We need a lid for the belt side of a painting arm's forearm, 200 a year. It faces wet paint and thinner, and a loose fabric sleeve moves over it.

Measure from the wrist's bending axis, on the casting's flat rim, x forward and z up. The rim's edge is a chain of circles joined by tangents, as (x, z, radius), negative for a hollow: (0, 0, 56), (−188, 45, 9), (−211, 0, 8), (−187, −42, 9), (−105, −547, −500). There are M3 threads, 9.5 mm deep, at (−211, 0), (−125, 47.5), (−47, 48.5), (31, 38), (31, −38), (−47, −44), (−104, −40.5), and one inside the belt's loop at (−54, 0).

The belt runs round (0, 0) and (−140, 0), 42 mm wide over its pulleys. The drive stands up to 21 mm above the rim. The seal is a 1.5 mm sponge strip, to be held at 1 mm.

Eight pillars on a thin crowned shell call for moulding. The material is ABS, under gloss two-pack polyurethane that resists the thinner.

The shell is 27 mm high, with its ceiling 23.5 mm above the rim, 2.5 mm over the drive. It curves in by 19 mm towards the top, so the sleeve slides over it. Walls are 3 mm. Two panels, sunk 1.5 mm, bring the 4.5 mm top down to 3 mm over much of its area.

Each pillar ends in a 6 mm foot, 1 mm long, that stands on the casting. The screws therefore clamp plastic on metal, and the sponge is pressed by a third. The eighth pillar goes down between the two runs of the belt and holds the middle of the lid. It is about 10 mm thick, well inside the loop. The rim's sponge does not reach its foot, though, and by itself would let paint creep down this screw's hole into the drive. The seal's designer is therefore asked for a ring of the same 1.5 mm sponge, 10 mm across with a 6.3 mm hole. It is stuck to the pillar's end, round the foot. The pillar is 9 mm across there, and presses the ring to 1 mm over a width of 1.4 mm all round. The screw heads lie in 6 mm bores, 12 mm above the shell's edge. All bores and pillars taper 1.5° for the tool.

The part in build123d (millimetres):

```python
"""Forearm cover. Here y is the brief's z, and z points out from the casting, with 0 at the shell's edge, 1 mm above the rim."""

import functools
import math
from build123d import *

UP, DOWN = Vector(0, 0, 1), Vector(0, 0, -1)
FAR = Vector(0, 1, 0)
FRONT = Vector(1, 0, 0)
DRAFT = 1.5
SQUEEZED = 1


def frame(at, way):
    return Plane(at, x_dir=FAR if abs(way.X) > 0.1 else FRONT, z_dir=way)


FOREARM_LINE = [(0, 0, 56), (-188, 45, 9), (-211, 0, 8), (-187, -42, 9), (-105, -547, -500)]
FOREARM_SCREWS = [(-211, 0), (-125, 47.5), (-47, 48.5), (31, 38), (31, -38), (-47, -44), (-104, -40.5), (-54, 0)]  # the last one's foot, inside the belt's loop, takes a sponge ring of its own
EAR = 5
COVER_WALL = 3
PANEL_DEPTH = 1.5
COVER_BORE = 6
CROWN = [(0, 0), (0.06, 0.3), (0.21, 0.58), (0.45, 0.82), (0.73, 0.955), (1, 1)]  # shares of inset and height
FOREARM_CROWN = (19, 27)
COVER_SEAT, COVER_HOLE, COVER_FOOT = 12, 3.4, 6
FOREARM_PANELS = [[(-125, 2, 19), (-178, 17, 5), (-178, -11, 5)], [(0, 0, 33), (-72, 14, 18), (-70, -5, 14)]]


def outline(circles, inset=0.0, least=3):
    """The chain of arcs and tangents round the circles, moved inward by inset."""
    normals = []
    for (x0, y0, r0), (x1, y1, r1) in zip(circles, circles[1:] + circles[:1]):
        turn = math.atan2(y1 - y0, x1 - x0) - math.acos((r0 - r1) / math.hypot(x1 - x0, y1 - y0))
        normals.append(Vector(math.cos(turn), math.sin(turn)))
    arcs = []
    for (x, y, r), a, b in zip(circles, normals[-1:] + normals, normals):
        sense = math.copysign(1, r)
        sweep = sense * ((sense * (math.atan2(b.Y, b.X) - math.atan2(a.Y, a.X))) % math.tau)
        middle = a.rotate(Axis.Z, math.degrees(sweep / 2))
        radius = max(r - inset, least) if r > 0 else r - inset
        centre = Vector(x, y) - middle * (round(radius - r + inset, 6) / math.cos(sweep / 2))
        arcs.append([centre + n * radius for n in (a, middle, b)])
    return Wire([e for here, after in zip(arcs, arcs[1:] + arcs[:1]) for e in (Edge.make_three_point_arc(*here), Edge.make_line(here[2], after[0]))])


def taper(length):
    return length * math.tan(math.radians(DRAFT))


def boss(at, way, d, length):
    """A drafted round, d across at its far end."""
    return Solid.make_cone(d / 2 + taper(length), d / 2, length, frame(at, way))


def cut(*solids):
    add(list(solids), mode=Mode.SUBTRACT)


def cover_pins(screws):
    return [boss(Vector(x, y, -SQUEEZED), UP, COVER_HOLE, COVER_SEAT + SQUEEZED) for x, y in screws]


def cover_feet(screws):
    return [boss(Vector(x, y, 0), DOWN, COVER_FOOT, SQUEEZED) for x, y in screws]


def cover(circles, screws, crown, panels=None, top=None, webs=()):
    """A crowned shell standing on z = 0, with a sunk panel and a pillar under each screw, whose foot passes the gasket and stands on the casting."""
    inset, height = crown
    lines = [[(x + i * (u - x), y + i * (v - y), r) for (x, y, r), (u, v, _) in zip(circles, top or circles)] for i, _ in CROWN]
    with BuildPart() as room:
        inner = height - PANEL_DEPTH - COVER_WALL
        add(Solid.make_loft([Plane.XY.offset(h * inner) * outline(line, COVER_WALL + i * (inset - 4)) for line, (i, h) in zip(lines, CROWN)]))
        cut(*(boss(Vector(x, y, height), DOWN, 2 * EAR - 1, height + 1) for x, y in (*screws, *webs)))
    with BuildPart() as part:
        add(Solid.make_loft([Plane.XY.offset(h * height) * outline(line, i * inset) for line, (i, h) in zip(lines, CROWN)]))
        cut(room.part)
        add(cover_feet(screws))
        for line, edge in [(p, 0) for p in panels] if panels else [(lines[-1], inset + 1)]:
            cut(Solid.make_loft([Plane.XY.offset(height + h) * outline(line, edge + i) for i, h in ((-1, 0.75), (2, -PANEL_DEPTH))]))
        cut(*cover_pins(screws), *(boss(Vector(x, y, height + 1), DOWN, COVER_BORE, height + 1 - COVER_SEAT) for x, y in screws))
    return part.part


@functools.cache
def make_forearm_cover():
    return cover(FOREARM_LINE, FOREARM_SCREWS, FOREARM_CROWN, FOREARM_PANELS)


result = make_forearm_cover()
```
